**Background:** In a laboratory block heater, a steel plate clamps a flat 230 V heater up against an aluminium floor. A layer is needed between heater and plate.

**Requirements** (x and y from the heater's middle)

- Cover the heater, 120 × 60 mm, and pass the clamping force on evenly.
- The plate's four M3 screws enter bosses at (±42, ±36), under 8 mm across, that end 1 mm below the heater. The plate must clear them by 0.5 mm.
- At most 3 mm thick, or the screws lose too much thread.
- Stay centred by itself while the plate is fitted.
- Clear a 16 mm thermal cut-out at (0, 40) and an 8 mm boss at (0, -38).
- The screws are tightened to 0.2 N m, about 1,300 N in all.
- Do not conduct electricity. The heater runs at up to 180 °C for days, and a fault may take the blocks above it to 200 °C.
- Yearly need: 3,000.

Heat, insulation and stiffness decide the material. The sheet sees 180 °C for days under 1,300 N / (120 × 60 mm²) = 0.18 MPa. A soft felt could give way until the plate rested on the bosses and no longer pressed the heater. Hard mica keeps its thickness and does not conduct. The part is a flat outline, so it is die-cut from sheet.

At 2 mm thick it reaches 1 mm past the boss ends. The plate therefore bears on the mica alone, and all the screws' force goes into the heater.

The main area matches the heater, 120 × 60 mm. A plain rectangle would lie loose between the bosses, so four forks reach out to y = ±38 and straddle them. Their slots are 8.4 mm wide, and the prongs 3.8 mm. Between them the edge stays at y = ±30, 2 mm short of the cut-out. Corners are rounded to 1 mm for the cutting die.

The part in FreeCAD (millimetres):

```python
"""Heater backing. Its forks lie round the clamp plate's bosses."""

import FreeCAD as App
import Part
from FreeCAD import Vector

HEATER = (120, 60, 3)
BACKING_H = 2  # hard mica: with the heater it stands 1 over the bosses, so that the clamp plate bears on it alone
WELL_BOSS_D = 8
CLAMP_SCREWS = [(x, y) for x in (-42, 42) for y in (-36, 36)]


def plate(width, depth, cx=0, cy=0):
    return Part.makeBox(width, depth, BACKING_H, Vector(cx - width / 2, cy - depth / 2, 0))


x, y = CLAMP_SCREWS[-1]
backing = plate(*HEATER[:2])
backing = backing.multiFuse([plate(2 * WELL_BOSS_D, 2 * y + 4, cx) for cx in (-x, x)])
for cx, cy in CLAMP_SCREWS:
    backing = backing.cut(plate(WELL_BOSS_D + 0.4, WELL_BOSS_D + 0.4, cx, cy))
backing = backing.removeSplitter()
backing = backing.makeFillet(1, [e for e in backing.Edges if e.BoundBox.ZLength > BACKING_H / 2])

result = backing
Part.show(result)
```
